- Closes the gas gallery at the rear of a torch's connection block, and is the port for the wire conduit.
- Datum: the block's rear face; distances run forward.
- Block: a 15.1 mm socket, 6.5 mm deep, then the 14 mm gallery. Its seams must stay open to view until the water test is done.
- Conductor tube: its end lies at 11.5 mm, with a mouth of 9.5 mm, 3 mm deep. All the gas, 25 l/min, has to get from the gallery into this mouth.
- Wire conduit: a hollow M8 x 1 stud, 5 mm long, tightened to 2 N m.
- Liner nipple, pushed in through the port: 5.6 mm body, O-ring of 6 mm outside between 10.2 and 11.5 mm, and a 6.8 mm flange with a 60 degree front cone.
- Gas at 0.5 bar. 500 a year.

It goes in after the water test, so the joint must need little heat and must come apart for rework. Soft solder does both. The load is small: 0.5 bar on a 15 mm bush pushes with 9 N, and the conduit's 2 N m puts about 1 MPa of shear on the solder.

The bush is turned from brass. A 15 mm rim, 6.5 mm long, fills the socket with 0.1 mm of play. In front of it a nose tapers from 10 to 7.6 mm and reaches 1.5 mm into the conductor's mouth, so the liner nipple's seal gets a long bore while gas flows round outside. The ring left at the mouth is about 19 mm².

Inside, from the rear, come 6 mm of M8 x 1, a 7 mm drilling, a 60 degree cone and a plain 5.8 mm bore. The O-ring passes the thread's 7 mm core untouched, is led in by the cone and seals in the plain bore. The nipple's flange seats in the same cone under the stud.

The part in CadQuery (millimetres):

```python
"""Conduit bush. z runs back from the tip of the nose; the end at z = 13 lies flush with the block's rear face, the brief's datum."""

import math
import cadquery as cq

EDGE = 0.3
FINE_PITCH = 1
FUNNEL = 60  # included angle of every cone that wire, liner or the liner's O-ring slides into
TAP_LEAD = 1.5  # pitches of drilled hole beyond a thread
BUSH_D, BUSH_LAP, BUSH_LENGTH = 15, 6.5, 13
BUSH_NOSE_D, BUSH_ROOT_D, LINER_SEAL_BORE = 7.6, 10, 5.8
PORT_THREAD, PORT_TAP_DEPTH = 8, 6  # M8 x 1 for the wire conduit, whose end may be 11 across; 2 N m
PORT_TAP_DRILL = PORT_THREAD - FINE_PITCH
PORT_DRILL_DEPTH = PORT_TAP_DEPTH + TAP_LEAD * FINE_PITCH


def cone(large, small, angle=118):
    """Length of a drill's cone between two diameters."""
    return (large - small) / 2 / math.tan(math.radians(angle / 2))


BUSH_OUTSIDE = [
    (BUSH_NOSE_D, 0), (BUSH_ROOT_D, BUSH_LENGTH - BUSH_LAP), (BUSH_D - 2 * EDGE, BUSH_LENGTH - BUSH_LAP), (BUSH_D, BUSH_LENGTH - BUSH_LAP + EDGE),
    (BUSH_D, BUSH_LENGTH - EDGE), (BUSH_D - 2 * EDGE, BUSH_LENGTH)]
BUSH_INSIDE = [
    (LINER_SEAL_BORE, 0), (LINER_SEAL_BORE, BUSH_LENGTH - PORT_DRILL_DEPTH - cone(PORT_TAP_DRILL, LINER_SEAL_BORE, FUNNEL)),
    (PORT_TAP_DRILL, BUSH_LENGTH - PORT_DRILL_DEPTH), (PORT_TAP_DRILL, BUSH_LENGTH - PORT_TAP_DEPTH), (PORT_THREAD, BUSH_LENGTH - PORT_TAP_DEPTH), (PORT_THREAD, BUSH_LENGTH)]


def turned(profile):
    """The solid between a profile and the z axis."""
    points = [(0, profile[0][1]), *[(d / 2, z) for d, z in profile], (0, profile[-1][1])]
    return cq.Workplane("XZ").polyline(points).close().revolve(360, (0, 0), (0, 1))


result = turned(BUSH_OUTSIDE).cut(turned(BUSH_INSIDE))
```
